- Four of these hold up the load-carrying top of a field robot, one at each corner of a closed box.
- Datum: the top of the lower corner cube, z = 0, on the post's axis. The upper cube's underside is at z = 90. Both cubes are 20 x 20 mm.
- From each cube an M5 screw reaches 7.6 mm along the axis. It passes the cube's wall in a 5.5 mm hole.
- An end panel lies against the post's outer face and a side panel's flange against the opposite face, 20 mm away.
- Two M5 studs cross the post through both panels, at z = 23 and z = 67. The post must be able to settle slightly against the panels before they are tightened.
- Load: 1,200 N on the box's top, so 300 N downward on each post.
- Rain and mud; 120 needed a year.

This is a short column between two cubes, with a screw in each end and two studs across it. A 20 x 20 slotted profile in 6063-T6 already has a core that can be tapped, so the post needs only a saw, a drill and a tap.

It is 90 mm long, and both ends are tapped M5, 10 mm deep, for screws that reach 7.6 mm. All four must be sawn to one length, since they set the top's height.

The studs pass through 5.5 mm holes, 22 mm above and below the middle. Those holes leave 0.25 mm round each stud. The cubes' holes leave as much round the end screws, so the post can settle against the panels until those screws are tightened. The studs' holes run in the middle of two opposite slots and so remove only part of the core.

About 150 mm² remains at a hole, and 300 N gives 2 MPa. Strength doesn't set the section; the 20 mm cubes and the panels do.

The model, in build123d:

```python
"""Post. z = 0 is its middle, 45 above the top of the lower cube; the studs run along y.
The sizes of other rails, cut from the same profile, stand here too and don't change it."""

from build123d import *

SIDES = (1, -1)
CLEAR = {3: 3.4, 4: 4.5, 5: 5.5, 6: 6.6, 8: 9}  # clearance holes, ISO 273
RAIL, SLOT, LIP, SLOT_ROOM, SLOT_DEPTH, CORE, CORE_THREAD, HEAD_ROOM = 20, 6, 2, 12, 6, 4.2, 10, 9
DECK_W = 460
BOX_W, BOX_L, BOX_H = 300, 720, 110
STUB_Y = (-290, 325)
HULL_PLAY = 1  # other rails only
LONG_L, CROSS_L, POST_L = BOX_L - 2 * RAIL, BOX_W - 2 * RAIL, BOX_H - RAIL
STUB_L, OUTER_L = (DECK_W - BOX_W) / 2, STUB_Y[1] - STUB_Y[0] - RAIL
LID_STUDS, TRIM_STUDS, POST_STUDS = (-250, 0, 250), (-90, 90), (-22, 22)
BEARER_Y = (-115, 115)  # other rails only
SIDE_SCREWS_Y = (-250, -125, 0, 125, 250)  # other rails only
X, Y, Z = Vector(1, 0, 0), Vector(0, 1, 0), Vector(0, 0, 1)


def facing(point, way, x_dir=None):
    return Location(Plane(point, x_dir=x_dir, z_dir=way))


def rail_section():
    face, floor = RAIL / 2, RAIL / 2 - SLOT_DEPTH
    half = [(SLOT / 2, face), (SLOT / 2, face - LIP), (SLOT_ROOM / 2, face - LIP), (SLOT_ROOM / 2, face - LIP - 1), (SLOT / 2, floor)]
    with BuildSketch() as section:
        RectangleRounded(RAIL, RAIL, 1.5)
        with PolarLocations(0, 4):
            Polygon(*half, *[(-x, y) for x, y in reversed(half)], align=None, mode=Mode.SUBTRACT)
        Circle(CORE / 2, mode=Mode.SUBTRACT)
    return section.sketch


def rail(length, ends=SIDES, holes=(), sunk=(), play=0):
    """A rail along z with M5 in its core; cross holes along y, and sunk ones along x, opened down to the slot's floor and drawn out by play each way."""
    with BuildPart() as part:
        extrude(rail_section(), amount=length / 2, both=True)
        with Locations(*[facing((0, 0, end * length / 2), Z * end) for end in ends]):
            Hole(2.5, CORE_THREAD)
        for z in holes:
            with Locations(facing((0, RAIL / 2, z), Y)):
                Hole(CLEAR[5] / 2, RAIL)
        for z in sunk:
            with Locations(facing((RAIL / 2, 0, z), X)):
                CounterBoreHole(CLEAR[5] / 2, HEAD_ROOM / 2, SLOT_DEPTH, RAIL)
            for across, deep in ((HEAD_ROOM, SLOT_DEPTH), (CLEAR[5], RAIL)) if play else ():
                with BuildSketch(Plane((RAIL / 2, 0, z), x_dir=Z, z_dir=X)):
                    SlotCenterToCenter(2 * play, across)
                extrude(amount=-deep, mode=Mode.SUBTRACT)
    return part.part


RAILS = {"Inner rail": dict(length=LONG_L, sunk=STUB_Y), "Cross rail": dict(length=CROSS_L),
         "Outer rail": dict(length=OUTER_L, sunk=[y - sum(STUB_Y) / 2 for y in SIDE_SCREWS_Y], play=HULL_PLAY),
         "Stub rail": dict(length=STUB_L, ends=(-1,), sunk=((STUB_L - RAIL) / 2,), play=HULL_PLAY), "Post": dict(length=POST_L, holes=POST_STUDS),
         "Top rail": dict(length=LONG_L, holes=LID_STUDS, sunk=BEARER_Y), "Top cross rail": dict(length=CROSS_L, holes=TRIM_STUDS)}

result = rail(**RAILS['Post'])
```
